This part joins a prosthetic foot to the shin tube, and lets a fitter set the angle between them. Heights are measured up the shin from the centre of the foot's dome.

- Dome: 25 mm radius. The four-sided pyramid on it ends at 36.6 mm, is 16.5 mm across there, has flanks undercut 8 degrees and corners turned to 20.9 mm diameter.
- It must tilt 7 degrees any way and be locked by four standard M8 set screws, square to the flanks, with tips at 28.6 mm.
- Tube: 34 mm outside, 30 mm inside, lower end at 36.6 mm, with a 0.8 mm lead-in. This joint is permanent.
- A flat cap under the joint reaches up to 15.8 mm.
- Load: 1,334 N with 184 N m of bending at each step, for 3 million steps; 2,240 N with 309 N m once.
- Rain and sweat. 3,000 a year.

The whole ankle moment passes from four screws into a thin tube, so strength in a small ring decides the material: stainless 420, turned from thick tube, then quenched and tempered.

A 29.9 mm spigot enters the tube by 32 mm and leaves 0.1 mm for adhesive. With its 25 mm bore it has a section modulus of 1,340 mm³, so 184 N m gives 137 MPa before the notch at its root. A 0.8 mm radius eases that corner, and the tube's lead-in clears it.

The mouth is a spherical seat of 25 mm radius. A 21 mm throat passes the pyramid's corners. Behind it a milled square pocket, 25.8 mm wide, gives room to tilt. The pocket narrows toward the mouth by 14 degrees a side, which leaves nearly 9 mm of wall for the set screws' threads in a 41 mm body. The screw holes slope 8 degrees to meet the flanks squarely.

CAD program (CadQuery, mm):

```python
"""Receiver. Origin in the plane of its mouth, 18.3 mm above the centre of the foot's dome, with z up the shin.

FOOT_DOME_Z and RECEIVER_TOP count from the floor; PYRAMID_TOP and SET_SCREW_Z count from the dome's foot, 13.6 mm above its centre.
"""

import math
import cadquery as cq

LEAD = 0.4  # lead-in chamfer
BOND = 0.1
TUBE_D = 34
TUBE_WALL = 2
DOME_R = 25
DOME_FOOT_R = 21
PYRAMID_TOP = 23
PYRAMID_WIDE = 16.5
PYRAMID_FLANK = 8
FOOT_DOME_Z = 169
RECEIVER_R, RECEIVER_MOUTH_R, RECEIVER_BORE, RECEIVER_TOP, SPIGOT_LONG = 20.5, 17, 25, 192, 32
RECEIVER_BEAD = (18.2, 1.4)  # under the tube's end: radius, height
SPIGOT_ROOT_R = 0.8  # the ankle's whole moment passes this corner; the tube's lead-in clears it
POCKET_WIDE, POCKET_CORNER, POCKET_TAPER, POCKET_THROAT, RECEIVER_ROOM_D, RECEIVER_ROOM_Z = 25.8, 8, 14, 21, 28.6, (14.4, 15.2, 17.1)
DOME_SEAT_R = 13  # inside this the seat is countersunk, to clear the pyramid's root
SET_SCREW_Z = 15
SET_SCREW_D = 8


def dome_height(radius):
    return math.sqrt(DOME_R ** 2 - radius ** 2) - math.sqrt(DOME_R ** 2 - DOME_FOOT_R ** 2)


def flank_at(z):
    """Half the pyramid's width at that height over the dome's foot."""
    return PYRAMID_WIDE / 2 - (PYRAMID_TOP - z) * math.tan(math.radians(PYRAMID_FLANK))


RECEIVER_Z = FOOT_DOME_Z + dome_height(RECEIVER_MOUTH_R)
RECEIVER_HIGH, SPIGOT_R = RECEIVER_TOP - RECEIVER_Z, (TUBE_D - 2 * TUBE_WALL - BOND) / 2
DOME_SEAT_Z = dome_height(DOME_SEAT_R) - dome_height(RECEIVER_MOUTH_R)

receiver = (
    cq.Workplane("XZ")
    .moveTo(0, 0)
    .lineTo(RECEIVER_R - 2, 0)
    .lineTo(RECEIVER_R, 6)
    .lineTo(RECEIVER_R, 13)
    .lineTo(RECEIVER_R - 1, RECEIVER_HIGH - RECEIVER_BEAD[1])
    .lineTo(RECEIVER_BEAD[0], RECEIVER_HIGH - RECEIVER_BEAD[1])
    .lineTo(RECEIVER_BEAD[0], RECEIVER_HIGH - LEAD)
    .lineTo(RECEIVER_BEAD[0] - LEAD, RECEIVER_HIGH)
    .lineTo(SPIGOT_R + SPIGOT_ROOT_R, RECEIVER_HIGH)
    .tangentArcPoint((-SPIGOT_ROOT_R, SPIGOT_ROOT_R))
    .lineTo(SPIGOT_R, RECEIVER_HIGH + SPIGOT_LONG - 0.8)
    .lineTo(SPIGOT_R - 0.8, RECEIVER_HIGH + SPIGOT_LONG)
    .lineTo(0, RECEIVER_HIGH + SPIGOT_LONG)
    .close()
    .revolve(360, (0, 0, 0), (0, 1, 0))
)

# the bore, the pyramid's pocket, the seat for the dome and the four set screw holes
bore = (
    cq.Workplane("XZ")
    .polyline([
        (0, 0),
        (DOME_SEAT_R + DOME_SEAT_Z, 0),
        (POCKET_THROAT / 2, DOME_SEAT_Z + DOME_SEAT_R - POCKET_THROAT / 2),
        (POCKET_THROAT / 2, RECEIVER_ROOM_Z[0]),
        (RECEIVER_ROOM_D / 2, RECEIVER_ROOM_Z[0]),
        (RECEIVER_ROOM_D / 2, RECEIVER_ROOM_Z[1]),
        (RECEIVER_BORE / 2, RECEIVER_ROOM_Z[2]),
        (RECEIVER_BORE / 2, 60),
        (0, 60),
    ])
    .close()
    .revolve(360, (0, 0, 0), (0, 1, 0))
)
pocket = (
    cq.Workplane(cq.Plane(origin=(0, 0, RECEIVER_ROOM_Z[1]), xDir=(1, 0, 0), normal=(0, 0, -1)))
    .placeSketch(cq.Sketch().rect(POCKET_WIDE, POCKET_WIDE).vertices().fillet(POCKET_CORNER))
    .extrude(RECEIVER_ROOM_Z[1], taper=POCKET_TAPER)
)
dome = cq.Workplane("XY", origin=(0, 0, -math.sqrt(DOME_R ** 2 - RECEIVER_MOUTH_R ** 2))).sphere(DOME_R)
receiver = receiver.cut(bore).cut(pocket).cut(dome)

flank = math.radians(PYRAMID_FLANK)
set_screw = (
    cq.Workplane(cq.Plane(
        origin=(flank_at(SET_SCREW_Z), 0, SET_SCREW_Z - dome_height(RECEIVER_MOUTH_R)),
        xDir=(0, 1, 0),
        normal=(math.cos(flank), 0, -math.sin(flank)),
    ))
    .circle(SET_SCREW_D / 2)
    .extrude(16)
)
for k in range(4):
    receiver = receiver.cut(set_screw.rotate((0, 0, 0), (0, 0, 1), 90 * k))

result = receiver
```
